This piece hangs the right-hand track of a slope mower from the chassis, 200 a year. Taking the machine's centre plane, the floor and the middle of the bolt rows as datum, it bolts to the outboard faces of two upright plates: the chassis plate, 417 mm out with a level row of M10 bolts 309 mm up, and the track-beam plate, 539 mm out with a row 198 mm up that rises 3 degrees to the rear, both rows at 50 and 115 mm each way. The track's inner edge runs 445 mm out and the horns of its upper run are 242 mm up at 136 mm ahead, rising rearward. Inboard of the beam plate, the track's spring and its lug reach 21 mm above the line of the lower row. On a 45-degree bank the ground pushes 1.6 kN up and 2.1 kN inboard under the track, 535 mm out.

The path is forced: down inside the track's edge, under the horns, then down again onto the beam. One Z-shaped plate with two folds follows it, laser-cut from S235 and powder coated.

The upper flange ends at 425 mm out, 20 mm inside the track. The shelf slopes with the lower bolt row and clears the horns by 18 mm at its front end, the tightest place. Its underside passes 4 mm over the spring and its lug. Both flanges are 270 mm long, which leaves 20 mm beyond the end bolts. The lower holes start 7.5 mm from the fold, less than the plate's thickness, and would be pulled oval if cut in the flat, so the flat blank leaves them out. All four are drilled from outboard after folding and before coating, in a jig pinned to the upper holes, which also keeps the scatter of folding out of the distance between the rows.

Thickness comes from the sideways push. At the upper bolt row, 309 mm up, 2.1 kN gives 649 N m, and the upward push, 114 mm further out, takes off 182. Less four 11 mm holes, the section is 226 × 8 mm with a modulus of 2,411 mm³, so the remaining 467 N m gives 194 MPa against a yield of 235. The chassis plate behind shares some of this, but a push away from the middle of the rows adds twist, so it needs a load test. The 12 mm inside bend radius is one and a half times the thickness.

The part in CadQuery (millimetres):

```python
"""Right support. x runs to the rear from a point 50 behind the middle of the bolt rows, y outboard from the machine's centre plane, z up from the floor.

The shelf and lower flange slope with the track beam.
"""

import cadquery as cq
from math import atan2, cos, degrees, radians, sin

CLEAR = {3: 3.4, 4: 4.5, 5: 5.5, 6: 6.6, 8: 9, 10: 11, 12: 13.5, 16: 17.5}  # clearance holes
THICK = 8
TRACK_Y = 535
CARCASS = 14
TREAD = 20
TRACK_BED = CARCASS + TREAD
IDLER_X, IDLER_R = -390, 105
SPROCKET_X, SPROCKET_R = 390, 146
IDLER_Z, SPROCKET_Z = (TRACK_BED + r for r in (IDLER_R, SPROCKET_R))
BEAM_SLOPE = degrees(atan2(SPROCKET_Z - IDLER_Z, SPROCKET_X - IDLER_X))
BEAM_REAR = 722
SUPPORT_X, SUPPORT_ALONG, SUPPORT_LENGTH, SUPPORT_TOP, UPPER_BOLT_Z = -50, 343, 270, 330, 309
SUPPORT_BOLTS, SUPPORT_BEND = (-115, -50, 50, 115), 1.5 * THICK
SUPPORT_SHELF = 74
SUPPORT_BOTTOM = 29
LOWER_BOLT_UP = 41
RAIL_Y = 413


def polar(r, angle, centre=(0, 0)):
    return centre[0] + r * cos(radians(angle)), centre[1] + r * sin(radians(angle))


def on_beam(along, up):
    """The x and z of a place along the beam and above its axis."""
    return polar(up, BEAM_SLOPE + 90, polar(along, BEAM_SLOPE, (IDLER_X, IDLER_Z)))


LOWER_BOLTS = [on_beam(SUPPORT_ALONG + along, LOWER_BOLT_UP) for along in SUPPORT_BOLTS]
UPPER_BOLTS = [(SUPPORT_X + x, UPPER_BOLT_Z) for x in SUPPORT_BOLTS]

upper, lower, shelf, half = RAIL_Y + THICK, TRACK_Y + THICK, SUPPORT_SHELF - THICK / 2, SUPPORT_LENGTH / 2
front, rear, knee = SUPPORT_ALONG - half, SUPPORT_ALONG + half, SUPPORT_SHELF + SUPPORT_BEND + THICK
t, inside, outside = THICK / 2, SUPPORT_BEND, SUPPORT_BEND + THICK

# The folded sheet, square to the beam
slope = radians(BEAM_SLOPE)
section = cq.Plane(origin=(IDLER_X, 0, IDLER_Z), xDir=(0, 1, 0), normal=(cos(slope), 0, sin(slope)))
sheet = (
    cq.Workplane(section)
    .moveTo(upper - t, SUPPORT_TOP)
    .lineTo(upper - t, shelf - t + outside)
    .tangentArcPoint((outside, -outside))
    .lineTo(lower - t - inside, shelf - t)
    .tangentArcPoint((inside, -inside))
    .lineTo(lower - t, 0)
    .lineTo(lower + t, 0)
    .lineTo(lower + t, shelf + t - outside)
    .tangentArcPoint((-outside, outside))
    .lineTo(upper + t + inside, shelf + t)
    .tangentArcPoint((-inside, inside))
    .lineTo(upper + t, SUPPORT_TOP)
    .close()
    .extrude(BEAM_REAR, both=True)
)

# The outline seen from the side, its top and bottom corners rounded
outline = (
    cq.Workplane("XZ")
    .polyline([
        on_beam(front, SUPPORT_BOTTOM),
        on_beam(rear, SUPPORT_BOTTOM),
        on_beam(rear, knee),
        (SUPPORT_X + half, SUPPORT_TOP),
        (SUPPORT_X - half, SUPPORT_TOP),
        on_beam(front, knee),
    ])
    .close()
    .extrude(-2 * lower)
    .faces("<Z or >Z")
    .edges("|Y")
    .fillet(6)
)

# The flat blank has the upper row only; the lower row, 7.5 from the fold, is drilled after folding and before coating
holes = (
    cq.Workplane("XZ")
    .pushPoints(UPPER_BOLTS + LOWER_BOLTS)
    .circle(CLEAR[10] / 2)
    .extrude(-2 * lower)
)

result = sheet.intersect(outline).cut(holes)
```
